- Drives one jaw of a pneumatic gripper, both ways, at up to 8 bar: 580 N.
- Cylinder: 32 mm, hard anodised and polished, greased.
- Stops: polyurethane rings, 18 x 28 mm, with faces 33 mm apart. Travel between them is 22.5 mm.
- Rod, measured from the piston's outer face: M12 x 1 male thread to 5 mm, 12.47 mm pilot to 9 mm, collar 15.5 mm in diameter to 10.5 mm. An O-ring 10 x 1.5 sits in the pilot, 5 to 7 mm in.
- Seal to the cylinder: Z-profile, 32 x 24 x 3 mm.
- The rod is guided by its own bushes. It is hardened stainless steel.
- Needed: 600 a year.

The stops leave exactly 33 - 22.5 = 10.5 mm for the thickness. I turn the piston from brass, which cuts cleanly and doesn't seize on a stainless thread.

Outside diameter, seal groove, collar seat, pilot bore and thread all come from one chucking, so the seal runs true to the rod. At 31.8 mm the piston clears the cylinder by 0.1 mm all round and leaves the guiding to the bushes. The groove is 24 mm in diameter and 3.25 mm wide, a little wider than the seal.

The collar sinks into a 16 mm recess and ends flush with the face. The pilot bore opens with a 30° lead that squeezes the O-ring in without cutting it. Two 3 mm holes in the outer face take a pin spanner.

CAD program (CadQuery, mm):

```python
"""Piston. Screwed against the rod's collar, which lies flush in the face at Z = PISTON_W."""

import math
import cadquery as cq

M12_D, M12_MOUTH = 12, 12.4  # M12 x 1
DRILL_POINT = 140
LEAD_IN = 0.3
SEAL_LEAD, SEAL_LEAD_ANGLE = 0.6, 30  # on ends that pass a seal
PISTON_D, PISTON_W = 31.8, 10.5
PISTON_GROOVE_D = 24
PISTON_GROOVE_W = 3.25
SPANNER_R, SPANNER_D, SPANNER_DEPTH = 9, 3, 3  # two holes for a pin spanner
PISTON_THREAD_L = 5
PILOT_D = 12.5
COLLAR_T = 1.5
COLLAR_SEAT_D = 16
COLLAR_AT = PISTON_W - COLLAR_T
SEAL_SLOPE = math.tan(math.radians(SEAL_LEAD_ANGLE))
SEAL_LEAD_R = SEAL_LEAD * SEAL_SLOPE


def point_length(d, angle=DRILL_POINT):
    return d / 2 / math.tan(math.radians(angle / 2))


def turned(*corners):
    """The half section (radius, height), revolved about Z."""
    return cq.Workplane("XZ").polyline(corners).close().revolve(360, (0, 0, 0), (0, 1, 0))


groove = (
    cq.Workplane("XY", origin=(0, 0, (PISTON_W - PISTON_GROOVE_W) / 2))
    .circle(PISTON_D / 2 + 1)
    .circle(PISTON_GROOVE_D / 2)
    .extrude(PISTON_GROOVE_W)
)

bore = turned(
    (0, 0),
    (M12_MOUTH / 2, 0),
    (M12_D / 2, point_length(M12_MOUTH - M12_D, 90)),
    (M12_D / 2, PISTON_THREAD_L),
    (PILOT_D / 2, PISTON_THREAD_L),
    (PILOT_D / 2, COLLAR_AT - SEAL_LEAD),
    (PILOT_D / 2 + SEAL_LEAD_R, COLLAR_AT),
    (COLLAR_SEAT_D / 2, COLLAR_AT),
    (COLLAR_SEAT_D / 2, PISTON_W - LEAD_IN),
    (COLLAR_SEAT_D / 2 + LEAD_IN, PISTON_W),
    (0, PISTON_W),
)

spanner_hole = turned(
    (0, 0),
    (SPANNER_D / 2, 0),
    (SPANNER_D / 2, SPANNER_DEPTH),
    (0, SPANNER_DEPTH + point_length(SPANNER_D)),
)

result = (
    cq.Workplane("XY")
    .circle(PISTON_D / 2)
    .extrude(PISTON_W)
    .edges("%CIRCLE")
    .chamfer(LEAD_IN)
    .cut(groove)
    .cut(bore)
    .cut(spanner_hole.translate((SPANNER_R, 0, 0)))
    .cut(spanner_hole.translate((-SPANNER_R, 0, 0)))
)
```
